Design the right-hand wall of the pedestal under a robot arm, 20 a year. It stands on a steel plate that ends 262.5 mm right of the centreline, and carries an aluminium plate whose underside is 297 mm higher. All positions are from the centreline, the vehicle's middle (y) and the lower plate. Below, M8 screws stand 238 mm out at y 110 and 380, and 241 mm out at y 245 and 480. Above, they are 183 mm out at y 90, 180, 270 and 360. The arm pulls or pushes the upper row with 2.3 kN. Two cross walls, which reach 160 mm out under the upper plate, close the pedestal at front and rear and hold it sideways. Between the walls sits a controller that reaches 189 mm out; its screws, 182 mm out at y 133 and 323, are driven from above. Two cables enter near y 145, 235 to 250 mm up. A pendant bracket takes two M5 screws at y 382, 80 and 140 mm up, on a face 214.5 mm out.

The load wants a stiff upright with a flange at each end, and 20 a year suits laser-cut sheet with two bends. I use 5 mm S235 in a Z. The foot turns outward, where its screws stay reachable beside the controller. The head turns inward under the upper plate.

The head flange bends most: 2,300 N x 26.5 mm over a section 323 mm long and 5 mm thick gives about 45 MPa, far below the steel's 235.

Weld nuts go under the four upper holes, because nobody can hold a spanner inside the closed pedestal. Two 12 mm holes in the same flange let a driver down to the controller's screws. A window of 110 x 75 mm with 15 mm corners passes the cables. Behind y 385 the wall slopes down to 115 mm, since only the last foot screw needs it there. The bracket's M5 threads are cut in the wall, and the cut edges are broken 0.3 mm for hands. That is too little for the cables, whose jackets would chafe on the window's steel edge as the vehicle shakes. So I line the window with a slotted nylon edge strip for 5 mm sheet, 344 mm long, which follows the 15 mm corners. It is pushed on before the cables are drawn in, and takes about 2 mm from each side, for which the window has room. Like the weld nuts it is bought, and the model below shows the wall without it.

CAD program (build123d, mm):

```python
"""Right pedestal wall. Heights are from the floor: the lower plate's top, the brief's datum, is at z = 315."""

import math
from functools import cache
from typing import NamedTuple
from build123d import *

ARM_FOOT = (0, 228, 632)        # middle of the arm's mounting face
TO_X = Rot(0, 90, 0)
TO_MINUS_X = Rot(0, -90, 0)
HERE = Location()
SIDES = (1, -1)
PITCH = {2.5: 0.45, 3: 0.5, 4: 0.7, 5: 0.8, 6: 1, 8: 1.25, 10: 1.5, 12: 1.75, 16: 2, 20: 1.5}
TAP_DRILL = {2.5: 2.05, 3: 2.5, 4: 3.3, 5: 4.2, 6: 5, 8: 6.8, 10: 8.5, 12: 10.2, 16: 14, 20: 18.5}
CLEARANCE = {2.5: 2.9, 3: 3.4, 4: 4.5, 5: 5.5, 6: 6.6, 8: 9, 10: 11, 12: 13.5, 16: 17.5}
DRILL_POINT = 0.3               # height of a 118 degree point, in diameters


def corners(points):
    """A closed outline as (start, end, signed radius) runs. A point is (u, v), (u, v, fillet radius) or (u, v, -chamfer)."""
    ends = []
    for before, point, after in zip(points[-1:] + points[:-1], points, points[1:] + points[:1]):
        corner, size = Vector(point[:2]), point[2] if len(point) > 2 else 0
        back, on = (Vector(before[:2]) - corner).normalized(), (Vector(after[:2]) - corner).normalized()
        reach = size / math.tan(math.radians(back.get_angle(on)) / 2) if size > 0 else -size
        ends.append((corner + back * reach, corner + on * reach, math.copysign(size, on.cross(back).Z) if size > 0 else 0))
    runs = [run for this, following in zip(ends, ends[1:] + ends[:1]) for run in (this, (this[1], following[0], 0))]
    return [((a.X, a.Y), (b.X, b.Y), radius) for a, b, radius in runs if (a - b).length > 1e-6]


def outline(points, plane=Plane.XY):
    """The sketch inside a closed outline."""
    with BuildSketch(plane) as sketch:
        with BuildLine():
            for start, end, radius in corners(list(points)):
                if radius:
                    RadiusArc(start, end, -radius)
                else:
                    Line(start, end)
        make_face()
    return sketch.sketch


def slab(points, z0, z1, frame=HERE, mode=Mode.ADD):
    """Extrudes an outline from z0 to z1 of the frame."""
    plane = Plane(frame * Pos(0, 0, min(z0, z1)))
    return extrude(outline(points, plane), abs(z1 - z0), dir=plane.z_dir, mode=mode)


def rectangle(u0, u1, v0, v1, corner=0):
    return [(u0, v0, corner), (u1, v0, corner), (u1, v1, corner), (u0, v1, corner)]


def grid(xs, ys, z=0):
    return [Pos(x, y, z) for x in xs for y in ys]


class Drilled(NamedTuple):
    """A drilled hole that enters at the frame's origin and runs against its z."""
    at: Location
    d: float
    depth: float
    tap: float = 0
    thread: float = 0
    sink: float = 0
    ream: float = 0


def plain(places, d, depth):
    return [Drilled(at, d, depth) for at in places]


def clear(places, m, depth):
    return plain(places, CLEARANCE[m], depth)


def tapped(places, m, thread):
    return [Drilled(at, TAP_DRILL[m], thread + 3 * PITCH[m], m, thread) for at in places]


def tapped_through(places, m, wall):
    return tapped(places, m, wall + 2 * PITCH[m] + 0.2)


def drill(holes):
    """Cuts the holes from the part that is being built."""
    tools = []
    for hole in holes:
        r = hole.d / 2
        if hole.tap:
            side = [(hole.tap / 2, 0.01), (hole.tap / 2, -hole.thread), (r, -hole.thread)]
        elif hole.ream:
            side = [(hole.ream / 2, 0.01), (hole.ream / 2, 0.3 - hole.depth), (r, 0.3 - hole.depth)]
        elif hole.sink:
            side = [(hole.sink / 2 + 0.3, 0.3), (r, r - hole.sink / 2)]
        else:
            side = [(r, 0.01)]
        profile = [(0, side[0][1]), *side, (r, -hole.depth), (0, -hole.depth - DRILL_POINT * hole.d)]
        tools.append(Solid.revolve(Face(Wire.make_polygon([(u, 0, v) for u, v in profile])), 360, Axis.Z).moved(hole.at))
    add(tools, mode=Mode.SUBTRACT)


def level(places, z):
    """The same frames, moved up or down to the height z."""
    return [Pos(0, 0, z - at.position.Z) * at for at in places]


class Fold(NamedTuple):
    """A bent sheet: the middle line of its section on a plane, and how far it runs along that plane's normal."""
    plane: Plane
    path: list
    t: float
    r: float
    w0: float
    w1: float


ALONG_Y, ALONG_X = Plane.XZ, Plane.YZ       # sections in (x, z), which run to -y; and in (y, z), which run to +x


def fold(sheet):
    """Extrudes a bent sheet's section."""
    path, sides = [Vector(p) for p in sheet.path], []
    ways = [(b - a).normalized() for a, b in zip(path, path[1:])]
    for hand in SIDES:
        side = []
        for at, before, after in zip(path, ways[:1] + ways, ways + ways[-1:]):
            turn, middle = before.cross(after).Z, (before + after) / (1 + before.dot(after))
            corner = at + Vector(-middle.Y, middle.X) * (hand * sheet.t / 2)
            side.append((corner.X, corner.Y, 0 if abs(turn) < 1e-9 else sheet.r if turn * hand > 0 else sheet.r + sheet.t))
        sides.append(side)
    return slab(sides[0] + sides[1][::-1], sheet.w0, sheet.w1, sheet.plane.location)


EDGE_BREAK = 0.3        # on cut edges that a hand meets


def cut_edges(sheet, t):
    """Where a bent sheet's two skins meet its cut faces, which are strips no wider than it is thick."""
    cut = [face for face in sheet.faces() if 2 * face.area < t * face.outer_wire().length]
    skin = {edge for face in sheet.faces() if face not in cut for edge in face.edges()}
    return [edge for face in cut for edge in face.edges() if edge in skin]


def punch(places, d, depth):
    """Round holes of a laser-cut piece."""
    add([Solid.make_cylinder(d / 2, 2 * depth).moved(at * Pos(0, 0, -depth)) for at in places], mode=Mode.SUBTRACT)


UNIT_FOOT, UNIT_EAR, TERMINAL_H, TERMINAL_PITCH = 3, 14, 12, 16


class Unit(NamedTuple):
    """A bought box that stands on z = 0 on a flange, with a row of terminals on its lid."""
    length: float
    width: float
    height: float
    terminals: int
    fins: int = 0
    screw: int = 5

    def screws(self):
        return grid([side * (self.length + UNIT_EAR) / 2 for side in SIDES], [0] if self.width < 150 else [side * (self.width / 2 - 25) for side in SIDES], UNIT_FOOT)

    def terminal(self, k):
        return Pos((k - (self.terminals - 1) / 2) * TERMINAL_PITCH, min(12 - self.width / 2, 0), self.height + TERMINAL_H)


def outboard(side, x, y, z):
    """A frame on the right (1) or left (-1), with z pointing outward."""
    return Pos(side * x, y, z) * (TO_X if side > 0 else TO_MINUS_X)


SPACER_PLACES = grid((-238, 238), (-432, -240, 110, 380))
CABINET_X = 262.5
CABINET_FLOOR = 315
STUB_LENGTH = 115
ARM_CONTROLLER, ARM_CONTROLLER_AT = Unit(350, 240, 200, 8, 16, 6), Pos(0, ARM_FOOT[1], CABINET_FLOOR)
PEDESTAL_T, PEDESTAL_R, PEDESTAL_X, PEDESTAL_PLATE_H, FLANGE_W = 5, 6, 212, 20, 47
PEDESTAL_FRONT, PEDESTAL_REAR, PEDESTAL_TAIL, PEDESTAL_TOP = 62, 385, 505, ARM_FOOT[2] - PEDESTAL_PLATE_H
PEDESTAL_LOW, PEDESTAL_HIGH = CABINET_FLOOR + PEDESTAL_T / 2, PEDESTAL_TOP - PEDESTAL_T / 2
WALL_FEET, WALL_HEADS = grid((-241, 241), (245, 480)), grid((29 - PEDESTAL_X, PEDESTAL_X - 29), (90, 180, 270, 360))
PENDANT_BRACKET_Y = 290
PENDANT_FIXINGS = [outboard(1, PEDESTAL_X + PEDESTAL_T / 2, PENDANT_BRACKET_Y + 92, z) for z in (395, 455)]
MAIN_SWITCH_AT, CHARGE_SOCKET_AT = (outboard(-1, PEDESTAL_X + PEDESTAL_T / 2, y, 560) for y in (270, 330))
DRIVER_HOLES, DRIVER_D = level([ARM_CONTROLLER_AT * at for at in ARM_CONTROLLER.screws()], PEDESTAL_TOP), 12       # over the controller's screws


def pedestal_wall_fold(side):
    return Fold(ALONG_Y, [(side * CABINET_X, PEDESTAL_LOW), (side * PEDESTAL_X, PEDESTAL_LOW), (side * PEDESTAL_X, PEDESTAL_HIGH), (side * (PEDESTAL_X - FLANGE_W), PEDESTAL_HIGH)],
                PEDESTAL_T, PEDESTAL_R, -PEDESTAL_TAIL, -PEDESTAL_FRONT)


def pedestal_wall_holes(side):
    return clear([at for at in level(WALL_HEADS, PEDESTAL_TOP) if at.position.X * side > 0], 8, PEDESTAL_T) + (tapped_through(PENDANT_FIXINGS, 5, PEDESTAL_T) if side > 0 else [])


@cache
def make_pedestal_wall(side):
    with BuildPart() as wall:
        fold(pedestal_wall_fold(side))
        slab([(PEDESTAL_REAR, PEDESTAL_TOP + 1), (PEDESTAL_REAR, PEDESTAL_TOP - 25), (PEDESTAL_TAIL, CABINET_FLOOR + STUB_LENGTH), (PEDESTAL_TAIL + 1, CABINET_FLOOR + STUB_LENGTH), (PEDESTAL_TAIL + 1, PEDESTAL_TOP + 1)],
             -CABINET_X, CABINET_X, ALONG_X.location, Mode.SUBTRACT)
        slab(rectangle(90, 200, 500, 575, 15), side * (PEDESTAL_X - 4), side * (PEDESTAL_X + 4), ALONG_X.location, Mode.SUBTRACT)      # the cables' window; a bought edge strip lines it
        chamfer(cut_edges(wall, PEDESTAL_T), EDGE_BREAK)
        punch(level(SPACER_PLACES, CABINET_FLOOR), CLEARANCE[8], PEDESTAL_T + 1)
        punch([MAIN_SWITCH_AT, CHARGE_SOCKET_AT], 22.5, PEDESTAL_T + 1)
        punch(level(WALL_FEET, CABINET_FLOOR), CLEARANCE[8], PEDESTAL_T + 1)
        punch(DRIVER_HOLES, DRIVER_D, PEDESTAL_T + 1)
        drill(pedestal_wall_holes(side))
    return wall.part


result = make_pedestal_wall(1)
```
